Hospital staff start and check a driverless carrier at a small panel behind a window in its hood. The panel carries the controls listed here and must come off for repair.

From the window's centre, x right and y up:
- Window: 292 × 127 mm. M4 studs are welded to the hood's inside at x = -152, 0, 152 and y = ±70. Their weld collars are 5.5 mm across.
- Display at x = -20: body 120 × 88 mm, M3 screws at ±66 and ±49 from its centre.
- Stick-on keypad at x = 87; its tail's plug is 20 × 8 mm.
- Two sockets and a key switch, 22 mm size, at x = -120, y = 42, 6 and -38.
- Three M8 pilot lamps at x = 135, y = -25, 0 and 25.
- A finger presses with up to 50 N.
- Dark and without glare; 60 a year.

Everything mounts in one plane, so the panel is a flat sheet with holes, cut by laser in one go.

I choose 3 mm aluminium 5052, painted black. It measures 324 × 159 mm and overlaps the window by 16 mm all round. That hides its edges and its six fixings.

The stud holes are 6 mm, so they pass over the 5.5 mm weld collars and the panel lies flat against the hood. They also allow for studs welded slightly out of place.

The other openings follow the bought parts:
- 122 × 90 mm for the display, 1 mm free all round, with 3.4 mm screw holes
- a 30 × 10 mm slot for the keypad's plug
- 22.5 mm for sockets and key switch
- 8.4 mm for the lamps

A 50 N press on the keypad, taken by a strip 60 mm wide between stud rows 140 mm apart, bends it by about 0.3 mm. That is stiff enough for keys, without a folded edge.

The part in CadQuery (millimetres):

```python
"""Operator panel. It sits behind the hood's window; its front is z = 0."""

import cadquery as cq

PASS = {3: 3.4, 4: 4.5, 5: 5.5, 6: 6.6, 8: 9, 10: 11, 12: 13.5}
BUTTON_HOLE = 22.5  # IEC 60947-5-1, 22 mm controls
PANEL = (292, 127)
PANEL_T = 3
PANEL_BOLTS = [(x, y) for x in (-152, 0, 152) for y in (-70, 70)]
DISPLAY_X, KEYPAD_X, CONTROL_X, CONTROL_Y, PILOT_X, PILOT_Y = -20, 87, -120, (42, 6, -38), 135, (-25, 0, 25)
DISPLAY_BOLTS = [(DISPLAY_X + x, y) for x in (-66, 66) for y in (-49, 49)]

window = (
    cq.Workplane("XY")
    .center(DISPLAY_X, 0)
    .rect(122, 90)
    .extrude(-PANEL_T)
    .edges("|Z")
    .fillet(2)
)

result = (
    cq.Workplane("XY")
    .rect(PANEL[0] + 32, PANEL[1] + 32)
    .extrude(-PANEL_T)
    .edges("|Z")
    .fillet(5)
    .cut(window)
    .faces(">Z")
    .workplane(origin=(0, 0, 0))
    .pushPoints([(KEYPAD_X, 0)])
    .slot2D(30, 10)
    .cutThruAll()
    .pushPoints(PANEL_BOLTS)
    .hole(6)
    .pushPoints(DISPLAY_BOLTS)
    .hole(PASS[3])
    .pushPoints([(CONTROL_X, y) for y in CONTROL_Y])
    .hole(BUTTON_HOLE)
    .pushPoints([(PILOT_X, y) for y in PILOT_Y])
    .hole(8.4)
)
```
